A ring magnet rides behind the rod's shoulder in an air cylinder so that outside switches can sense the piston. This part carries the magnet. Datum: the rod's shoulder.

- The shoulder is a ring 5.4 mm across, round an M4 stud.
- The piston's flat front face lies 3.7 mm from the shoulder and is clamped toward it with about 1,000 N.
- The magnet is neodymium, 11 × 6 × 2 mm (± 0.1 mm), and brittle. It lies against the piston. A nitrile washer, 10 × 6 × 1 mm, squeezed to about 0.8 mm, keeps it from rattling.
- On the shoulder side, a rubber bumper of 9.6 mm outside and 5.4 mm inside diameter presses on this part with up to 380 N.
- The bore is 12 mm; this part must not rub in it.
- Make 5,000 a year.

The clamping force must bypass the magnet. A hub 5.8 mm across and 2.8 mm long passes through magnet and washer and meets the piston, so only the washer's light squeeze reaches the magnet.

I turn the part from brass, which leaves the magnetic field alone. The rod's shoulder bears on about 7 mm² once the hole's chamfer is taken off: 1,000 / 7 = 143 MPa, about half the yield of half-hard bar.

The disc is 0.9 mm thick and 11.6 mm across, clear of the bore by 0.2 mm all round. It backs the whole bumper. With the bumper's force about 1 mm outside the hub, it bends with 380 × 1 / (π × 5.8) = 21 N mm per mm, or 155 MPa, even without help from the washer. The 4.1 mm hole slips over the stud.

The part in build123d (millimetres):

```python
"""Magnet holder 12, drawn about the bore's axis: the hub meets the piston at z = 0, and the rod's shoulder bears on the disc at z = 3.7."""

import math
from build123d import *

STROKE = 30  # tolerance 0 to +1
TRAVEL = STROKE + 0.4  # from stop to stop, so that the tolerances never leave the stroke short
ROD_PLAY = 0.06  # on the diameter, off the rod; an anodised cover takes 0.025 of it
PISTON_PLAY = 0.15  # on the diameter, off the piston
SEAT_PLAY = 0.08  # on the diameter, off the cover; anodising takes up to 0.05 of it
HOLDER_PLAY = 0.4  # the magnet holder runs clear of the bore
NICK = 0.1  # broken edges of seating faces and seal grooves
BREAK = 0.2  # small chamfers
FLOOR = 2  # rear wall of the blind bore
CORD_DEPTH = 0.8
PISTON_SEAL_T = 1.4
SEAL_SIDE_PLAY = 0.2  # a moving seal in its groove
GROOVE_W = PISTON_SEAL_T + SEAL_SIDE_PLAY
REAR_LAND, FRONT_LAND = 1.5, 0.8  # beside the piston seal; the rear one is the rod's second bearing
MAGNET_T = 2  # +-0.1
HUB_PLAY = 0.2  # a magnet on its hub
STUD_PLAY = 0.1  # a holder on the rod's stud
STUD_SHORT = 0.2  # the stud ends inside the piston


class Big:
    """The 12 mm bore."""

    BORE = 12
    PAYLOAD_KG = 3.4  # 60% of the rated push, with the body bolted down and the load in line with the rod or on a guide of its own
    STOP_JOULES, STOP_STIFFNESS = 0.03, 1500  # the most that a bumper may take, and its N/mm
    # body
    WIDTH, HEIGHT, LENGTH = 17, 28.5, 52
    FOOT = 15.5  # bore axis to the mounting edge
    TOP = HEIGHT - FOOT  # bore axis to the port face
    RECESS = 11
    SLOT_X, SLOT_Y = 9.3, 5.45  # a switch slot in each corner beside the port face
    LAND = 9.8  # width of the port face
    LIP_X = 10.5  # where the broad faces end
    HOLE_D, HOLE_X, AXIAL_PITCH = 4.3, 11, 8  # for M4 bolts
    CROSS_FIRST, CROSS_PITCH = 6, 38.5
    CBORE_D, CBORE_DEPTH = 7.5, 7  # for the heads of ISO 4762 M4
    PORT, PORT_PITCH, PORT_THREAD, PORT_DEPTH = 5, 0.8, 4.7, 5.9  # M5 x 0.8 air ports
    PORT_FRONT, PORT_REAR, PORT_Y = 7.5, 5, 0
    PASSAGE, PASSAGE_BACK = 1.5, 1.2  # the drilling into the bore, set back from the port's middle
    SEAT_D, SEAT_DEPTH = 14, 3.4
    MOUTH = 0.4  # chamfer of the seat
    CORD_SEAT, STEP_DEPTH = 12.6, 9.6  # pilots and seals the cover's plug; the piston seal passes the front drilling here unsqueezed
    BORE_LEAD = (CORD_SEAT - BORE) / 2
    RING_GROOVE, RING_SLOT, RING_EDGE = 14.6, 1.15, 1.2  # the DIN 472 groove of a 14 mm bore, for a V-type ring
    # retaining ring
    RING_T, RING_WIDTH, RING_GAP = 1, 1.9, 3.9  # with inverted lugs it leaves 10.2 clear round the collar on its way in
    RING_ARC, RING_SHIFT = 13.6, 0.5  # its outer edge between back and lugs is an off-centre circle
    RING_LUG, RING_HOLE = 2.6, 1  # length of the lugs, and their plier holes
    RING_PLAY = 0.15  # end play under the ring; anodising takes 0.05 of it
    # cover, from its nose
    COVER_DEPTH = 8.1  # front face to the nose
    FLANGE_D, FLANGE_Z = SEAT_D - SEAT_PLAY, COVER_DEPTH - SEAT_DEPTH
    COVER_FACE = COVER_DEPTH - RING_EDGE - RING_T - RING_PLAY
    COLLAR_D, COLLAR_SUNK, COLLAR_BREAK = 7, 0.8, 0.15  # its top lies below the front face, chamfered inside and out
    COLLAR_ROOT = 0.6  # a cone braces the collar on the cover's face
    COVER_LENGTH = COVER_DEPTH - COLLAR_SUNK
    O_RING, CORD_Z = 10.5, 1.9
    ROD_SEAL_D, ROD_SEAL_Z = 8.6, 2.75
    # rod
    ROD, END, END_PITCH = 6, 5, 0.8  # M5 x 0.8 rod end
    REACH, END_LENGTH = 14, 10.5  # tip from the front face, retracted; tip from the full diameter
    FLATS, FLATS_LENGTH = 5, 3
    STUD, STUD_PITCH = 4, 0.7  # M4 for the piston
    NUT_FLATS, NUT_T = 8, 4  # DIN 934 M5
    # piston, from its rear end
    SPIGOT = 1  # barbed; carries the rear bumper
    TAIL_D, TAIL = 11, 2.1  # relief under the rear port
    TAIL_FLATS = 10  # for the driver that tightens the piston to 0.8 N m
    GROOVE_D = 9
    # magnet and its holder
    MAGNET_D, MAGNET_HOLE = 11, 6
    WASHER_D, WASHER_T, WASHER_FITTED = 10, 1, 0.8  # squeezed 10 to 30% over the magnet's tolerance
    HUB = MAGNET_T + WASHER_FITTED
    # bumpers
    BUMPER_D, BUMPER_T = 9.6, 1.4
    BUMPER_HOLE, BUMPER_LIP, BUMPER_SEAT = 5.1, 0.6, 5.4  # an inner lip, stretched into a neck of the rod or of the spigot
    VENTS, VENT_W, VENT_DEPTH = 4, 1.2, 0.4  # let the air under a seated bumper
    # places along the body, retracted
    PISTON_Z = FLOOR + BUMPER_T - SPIGOT
    COVER_Z = LENGTH - COVER_DEPTH
    SHOULDER_Z = COVER_Z - TRAVEL - BUMPER_T
    LABEL_L, LABEL_W, LABEL_Z = 28, 8.5, 25
    NUT_BACK = 3.4  # the rod's tip stands out of the nut
    ROD_TURN, NUT_TURN, RING_TURN = 65, 0, -100


class Small:
    """The 8 mm bore."""

    BORE = 8
    PAYLOAD_KG = 1.5  # 60% of the rated push, with the body bolted down and the load in line with the rod or on a guide of its own
    STOP_JOULES, STOP_STIFFNESS = 0.009, 40000  # the most that the bare metal stops may take, and the N/mm of rod, stud and holder
    # body
    WIDTH, HEIGHT, LENGTH = 13, 21, 48
    FOOT = 11
    TOP = HEIGHT - FOOT
    RECESS = 8.5
    SLOT_X, SLOT_Y, SLOT_MOUTH = 7.9, 3.4, 3  # one switch slot, open to the port face; its mouth clears the switch's 2.8 rib
    HOLE_D, HOLE_X, AXIAL_PITCH = 3.3, 8, 7  # for M3 bolts
    CROSS_FIRST, CROSS_PITCH = 3, 41.5
    PORT, PORT_PITCH, PORT_THREAD, PORT_DEPTH = 3, 0.5, 3.5, 4.5  # M3 x 0.5 air ports
    PORT_FRONT, PORT_REAR, PORT_Y = 6, 3.5, -3
    PASSAGE, PASSAGE_BACK = 1, 0.7  # the drilling into the bore, set back from the port's middle
    SEAT_D, SEAT_DEPTH = 11, 3  # pilots the boss and seals on its O-ring; the cover is screwed down on its floor
    CORD_SEAT = SEAT_D
    THREAD, THREAD_PITCH = 9.5, 0.5  # M9.5 x 0.5 for the cover; its 9 mm core takes a fitting sleeve round the piston seal
    THREAD_DEPTH, STEP_DEPTH = 7.35, 8.2  # tapped 1.5 pitches past the cover's thread; the core hole
    BORE_LEAD = 0.45
    # cover, from its nose
    COVER_DEPTH = 7.1
    NOSE_D, NOSE = 7, 0.5  # relief under the front port, and the front stop
    VENT_W, VENT_DEPTH = 1.5, 0.4  # a slot across the nose lets the air onto a seated piston
    SHOULDER = COVER_DEPTH - SEAT_DEPTH
    RELIEF_D, RELIEF = 8.8, 2 * THREAD_PITCH  # between thread and shoulder
    BOSS_D, BOSS_H = SEAT_D, 3  # centring boss
    BOSS_FLATS, BOSS_FLATS_LENGTH = 9.5, 2.4
    COVER_LENGTH = COVER_DEPTH + BOSS_H
    O_RING, CORD_Z = 9, SHOULDER + 0.8
    ROD_SEAL_D, ROD_SEAL_Z = 7.6, 7.5
    # rod
    ROD, END, END_PITCH = 5, 4, 0.7  # M4 x 0.7 rod end
    REACH, END_LENGTH = 14.5, 8.5
    FLATS, FLATS_LENGTH = 4, 2.5
    STUD, STUD_PITCH = 3, 0.5  # M3 for the piston; the rod is of cold-drawn bar
    NUT_FLATS, NUT_T = 7, 3.2  # DIN 934 M4
    # piston, from its rear end
    SPIGOT = 0
    TAIL_D, TAIL = 6, 1.3  # relief under the rear port, and the rear stop
    TAIL_FLATS = 4.5  # for the driver that tightens the piston to 0.6 N m
    GROOVE_D = 5
    # magnet and its holder
    MAGNET_D, MAGNET_HOLE = 7, 5
    HUB = MAGNET_T + 0.2  # the hub, longer than the thickest magnet, takes the piston's clamping force
    # places along the body, retracted
    PISTON_Z = FLOOR
    COVER_Z = LENGTH - COVER_DEPTH
    SHOULDER_Z = COVER_Z - TRAVEL
    LABEL_L, LABEL_W, LABEL_Z = 18, 6.6, 25.5
    NUT_BACK = 2.9
    ROD_TURN, NUT_TURN, COVER_TURN = 60, 22, 53
    AT_X, AT_Y, YAW = 47, -41, -8.5  # its rear face on the bore's axis, from the axis of the 12 mm bore


for S in (Big, Small):  # sizes that follow from the above
    S.ROD_D = S.ROD - ROD_PLAY
    S.PISTON_D = S.BORE - PISTON_PLAY
    S.HOLDER_D = S.BORE - HOLDER_PLAY
    S.HUB_D = S.MAGNET_HOLE - HUB_PLAY
    S.PLUG_D = S.CORD_SEAT - SEAT_PLAY
    S.CORD_ROOT = S.CORD_SEAT - 2 * CORD_DEPTH
    S.GROOVE_Z = S.TAIL + REAR_LAND
    S.PISTON_LENGTH = S.GROOVE_Z + GROOVE_W + FRONT_LAND
    S.HOLDER_Z = S.PISTON_Z + S.PISTON_LENGTH
    S.HOLDER_LENGTH = S.SHOULDER_Z - S.HOLDER_Z
    S.ROD_Z = S.PISTON_Z + STUD_SHORT
    S.STUD_LENGTH = S.SHOULDER_Z - S.ROD_Z
    S.ROD_LENGTH = S.LENGTH + S.REACH - S.ROD_Z
    S.NECK = S.ROD_LENGTH - S.END_LENGTH  # where the full diameter ends, from the rod's rear end
    S.AXIAL_HOLES = [(-S.HOLE_X, side * S.AXIAL_PITCH / 2) for side in (-1, 1)]
    S.CROSS_Z = [S.LENGTH - S.CROSS_FIRST, S.LENGTH - S.CROSS_FIRST - S.CROSS_PITCH]
    S.PORT_Z = [S.LENGTH - S.PORT_FRONT, S.PORT_REAR]
    S.PUSH_AREA = math.pi / 4 * S.BORE**2
    S.PULL_AREA = math.pi / 4 * (S.BORE**2 - S.ROD**2)
    S.BLOW = math.sqrt(2000 * S.STOP_JOULES * S.STOP_STIFFNESS)  # N on a stop
UP = (Align.CENTER, Align.CENTER, Align.MIN)


def rims(builder, *circles):
    """The round edges about z with these (diameter, height)."""
    return [e for e in builder.edges().filter_by(GeomType.CIRCLE)
            if any(abs(2 * e.radius - d) < 1e-4 and (e.arc_center - Vector(0, 0, z)).length < 1e-4 for d, z in circles)]


Big.PLACE = Location((0, 0, 0))
Small.PLACE = Pos(Small.AT_X, Small.AT_Y, Small.FOOT) * Rot(0, 0, Small.YAW) * Rot(0, -90, 0)
S = Big

with BuildPart() as holder:
    Cylinder(S.HUB_D / 2, S.HUB, align=UP)
    with Locations((0, 0, S.HUB)):
        Cylinder(S.HOLDER_D / 2, S.HOLDER_LENGTH - S.HUB, align=UP)
    Hole((S.STUD + STUD_PLAY) / 2)
    chamfer(rims(holder, (S.HUB_D, 0)), NICK)
    chamfer(rims(holder, (S.HOLDER_D, S.HUB), (S.HOLDER_D, S.HOLDER_LENGTH), (S.STUD + STUD_PLAY, S.HOLDER_LENGTH)), BREAK)

result = holder.part
```
